Needed: 800 a year of a fixed axle for the return pulley of a belt-driven slide. From the pulley's mid-plane, two bearings of 12 mm bore and 6 mm width have their outer faces at ±16; the pocket's walls start at ±17.1 and the housing ends at ±30.5. Both walls have a 15 mm hole that opens to 18 mm over the last 2.1 mm, and flat covers close them. On the minus side a separate bush of 12 mm bore fills the hole from −16.1 to −30.4. The axle enters from the plus side while the pulley lies up to 1.1 mm off its axis, and has to lift it. The belt loads it with up to 900 N, and it does not turn.

The load sits close to the walls: 450 N per bearing at 13 mm, with support from 17.1, gives 450 × 4.1 mm = 1.8 N m. In a 12 mm shank that is about 11 MPa, so the bearing bore sets the diameter and C45 needs no hardening.

I turn it on a centre and grind the shank to 11.98 and the head to 14.98 mm in line, for hand fits. The head's shoulder stands at 16.1, leaving 0.1 mm to the inner ring. A 17.5 mm collar, 2 mm thick, stops in the wider part of the hole, and the cover keeps it there, so no thread or circlip is needed.

The tip tapers from 8 mm to full size over 4 mm. That is 2 mm a side, enough to pick up a pulley lying 1.1 mm low. At 60.8 mm long the axle stays 0.1 mm inside each face.

The part in CadQuery (millimetres):

```python
"""Idler axle."""

import cadquery as cq

HOUSING_W = 61
IDLER_BEARING = (12, 24, 6)  # 6901
SLIP = 0.02
IDLER_FACE = 30
FLANGE_T = 1
IDLER_END = IDLER_FACE / 2 + FLANGE_T
AXLE_L, AXLE_HEAD, AXLE_SHOULDER = HOUSING_W - 0.2, 15, IDLER_END + 0.1  # its head and a bush like it locate the inner rings
COLLAR_D = 17.5
COLLAR_T = 2
AXLE_TIP, AXLE_TAPER = 8, 4  # the taper lifts the idler onto its axis
BUSH_L, BUSH_EDGE = AXLE_L / 2 - AXLE_SHOULDER, 0.3


def turned(corners):
    """A solid about z through corners (radius, z)."""
    return cq.Workplane("XZ").polyline(corners).close().revolve(360, (0, 0), (0, 1))


def axle_head():
    """The outside of the axle's head and of the bush, from the shoulder at z = 0."""
    head, under = (AXLE_HEAD - SLIP) / 2, BUSH_L - COLLAR_T
    return turned([(0, 0), (head - BUSH_EDGE, 0), (head, BUSH_EDGE), (head, under), (COLLAR_D / 2, under), (COLLAR_D / 2, BUSH_L - BUSH_EDGE),
                   (COLLAR_D / 2 - BUSH_EDGE, BUSH_L), (0, BUSH_L)])


tip, shank = -AXLE_L / 2, (IDLER_BEARING[0] - SLIP) / 2
axle = turned([(0, tip), (AXLE_TIP / 2, tip), (shank, tip + AXLE_TAPER), (shank, AXLE_SHOULDER), (0, AXLE_SHOULDER)])
axle = axle.union(axle_head().translate((0, 0, AXLE_SHOULDER)))

result = axle
```
